Ribs stiffen the thin release flap of a drone's petal hopper, running from a 14 mm square drive tube to the flap's up-turned free edge; this one serves the rear half, and 240 are needed a year. From the tube's face the flat sheet runs 133 mm, then turns up and outward at 55°, and fixed walls cross at 8 and 119 mm, their edges 3.4 mm above the sheet, each with a slot for the rib, 3 mm wide and reaching 15.5 mm above the sheet. The most loaded rib carries 6.7 N of petals centred 64 mm from the tube, and all fixing surfaces must lie on the side towards the hopper's middle.

6.7 N at 64 mm is 0.43 N·m at the tube. The upright web is 0.8 mm thick and 14 mm high, or 12 mm at the relief by the tube. There its section modulus is 19 mm³, so it sees about 22 MPa even without help from the sheet. It is as high as the tube and passes both walls' slots.

The part is laser-cut from 5052 and bent twice, both flanges 11 mm wide and on the same side. The foot takes three rivets into the sheet, at 22, 66 and 108 mm. The root flange takes one into the tube, 9 mm up. With the sheet as the other half of the couple, that rivet sees 0.43 N·m / 9 mm = 48 N.

A 2 mm relief where the bends meet keeps the corner from tearing. The web's nose is cut at 55° to follow the flap's raised edge.

CAD program (CadQuery, mm):

```python
"""Rear rib."""

import math
import cadquery as cq

RIVET_HOLE = 3.1
FLOOR_Z = 22
KNUCKLE_D = 3
FLAP_AXIS = (-82, FLOOR_Z - KNUCKLE_D / 2)
FLAP_X = 69
TRAY_ANGLE = 55
TORQUE_TUBE, TORQUE_X = 14, FLAP_AXIS[0] + 11
RIB_T = 0.8
RIB_FLANGE = 11
RIB_RELIEF = 2
RIB_X = TORQUE_X + TORQUE_TUBE / 2
RIB_RIVET_Y, RIB_RIVET_Z, RIB_RIVETS_X = 6, 9, (22, 66, 108)


def tan(a):
    return math.tan(math.radians(a))


def bent(plane, width, height, t, r):
    """Section of a bent sheet: an L with its outer corner at the origin, t thick, inside radius r."""
    return (
        cq.Workplane(plane)
        .workplane(offset=RIB_RELIEF)
        .moveTo(0, height)
        .lineTo(0, r + t)
        .tangentArcPoint((r + t, -(r + t)))
        .lineTo(width, 0)
        .lineTo(width, t)
        .lineTo(r + t, t)
        .tangentArcPoint((-r, r))
        .lineTo(t, height)
        .close()
    )


def make_front_rib():  # about the torque tube's lower edge
    length = FLAP_X - RIB_X - 2.5
    nose = [(FLAP_X - RIB_X - 0.6 + z / tan(TRAY_ANGLE), z) for z in (RIB_RELIEF, TORQUE_TUBE)]
    floor = bent("YZ", RIB_FLANGE, TORQUE_TUBE, RIB_T, RIB_T).extrude(length - RIB_RELIEF)
    end = bent("XY", length, RIB_FLANGE, RIB_T, RIB_T).extrude(TORQUE_TUBE - RIB_RELIEF)
    tip = (
        cq.Workplane("XZ")
        .polyline([(length, RIB_RELIEF), *nose, (length, TORQUE_TUBE)])
        .close()
        .extrude(-RIB_T)
    )
    end_rivet = (
        cq.Workplane("YZ")
        .moveTo(RIB_RIVET_Y, RIB_RIVET_Z)
        .circle(RIVET_HOLE / 2)
        .extrude(2, both=True)
    )
    floor_rivets = (
        cq.Workplane("XY")
        .pushPoints([(x, RIB_RIVET_Y) for x in RIB_RIVETS_X])
        .circle(RIVET_HOLE / 2)
        .extrude(2, both=True)
    )
    return floor.union(end).union(tip).cut(end_rivet).cut(floor_rivets)


result = make_front_rib().mirror("XZ")
```
